Water has to cool the outside of a round vacuum chamber. The chamber is 6061 aluminium, 260 mm in outside diameter and 71 mm high from its lower face, where a bolted cover begins. Pipe flanges stick out of it up to a height of 52 mm, so only the band above them is free, out to a radius of 150 mm. A chiller sends 2 l/min of water and glycol at 3 bar and 6 to 65 °C. It comes and goes through two hose elbows with G1/8 threads 6 mm long and 13 mm hexagons, on opposite sides of the chamber at a height of 62.5 mm. Water must never reach the vacuum. 20 are needed a year.

I wrap the chamber in a ring that is a channel open to the inside, so the water touches the chamber wall itself. No hole goes into the vacuum wall. The ring is 6061, like the chamber, and is welded to it along both edges, which leaves no seal to age.

It is turned: 260.1 mm bore to slip over the wall, 284 mm outside, 15 mm high, from 55 to 70 mm. That fits between flanges and cover. The channel is 4 mm deep and 9 mm high, with a 3 mm lip above and below for the welds. Only 1 mm of chamber wall shows between ring and cover, and a 3 mm fillet would stand 2 mm above the cover's seat. So both edges of the bore have a 2 mm bevel at 45°, and the welds lie in the grooves; the upper one is dressed to stay below 71 mm. Each bevel leaves 1 mm of its lip against the wall, as the weld's root. Water splits both ways round, so each half carries 1 l/min through 36 mm², about 0.46 m/s.

Each port has a milled flat for the elbow's hexagon. Between flat and channel 7.5 mm of metal remains, which holds the whole 6 mm thread.

The model, in OpenSCAD:

```openscad
// Water jacket. Welded round the body; water enters on one side and leaves opposite.

$fn = 360;
eps = 0.01;

G_EIGHTH = 9.73;
BODY_R = 130;
JACKET_ANGLES = [20, 200];
JACKET_Z = 62.5;
JACKET_H = 15;
JACKET_R = 142;
JACKET_SEAT_R = 141.5;
JACKET_CHANNEL = [4, 9];
WELD_BEVEL = 2;

// Places children on a cylinder, with z outward.
module radial(r, z, angles) {
    for (a = angles)
        rotate([0, 0, a])
            translate([r, 0, z])
                rotate([0, 90, 0])
                    children();
}

// Drills down from z = 0.
module drill(d, depth) {
    translate([0, 0, -depth])
        cylinder(d = d, h = depth + eps);
}

// Ring of height h, centred on z.
module ring(r0, r1, h, z) {
    rotate_extrude()
        translate([r0, z - h / 2])
            square([r1 - r0, h]);
}

// Bevels both edges of a ring's bore at 45 degrees, so that the welds lie in the grooves.
module weld_bevels(r, h, z) {
    for (a = [0, 180])
        translate([0, 0, z])
            rotate([a, 0, 0])
                translate([0, 0, h / 2 - WELD_BEVEL - eps])
                    cylinder(r1 = r - eps, r2 = r + WELD_BEVEL + eps, h = WELD_BEVEL + 2 * eps);
}

difference() {
    ring(BODY_R + 0.05, JACKET_R, JACKET_H, JACKET_Z);
    ring(BODY_R, BODY_R + JACKET_CHANNEL[0], JACKET_CHANNEL[1], JACKET_Z);
    weld_bevels(BODY_R + 0.05, JACKET_H, JACKET_Z);
    radial(JACKET_SEAT_R, JACKET_Z, JACKET_ANGLES) {
        translate([-JACKET_H, -20, 0])
            cube([2 * JACKET_H, 40, 2]);
        drill(G_EIGHTH, 10);
    }
}
```
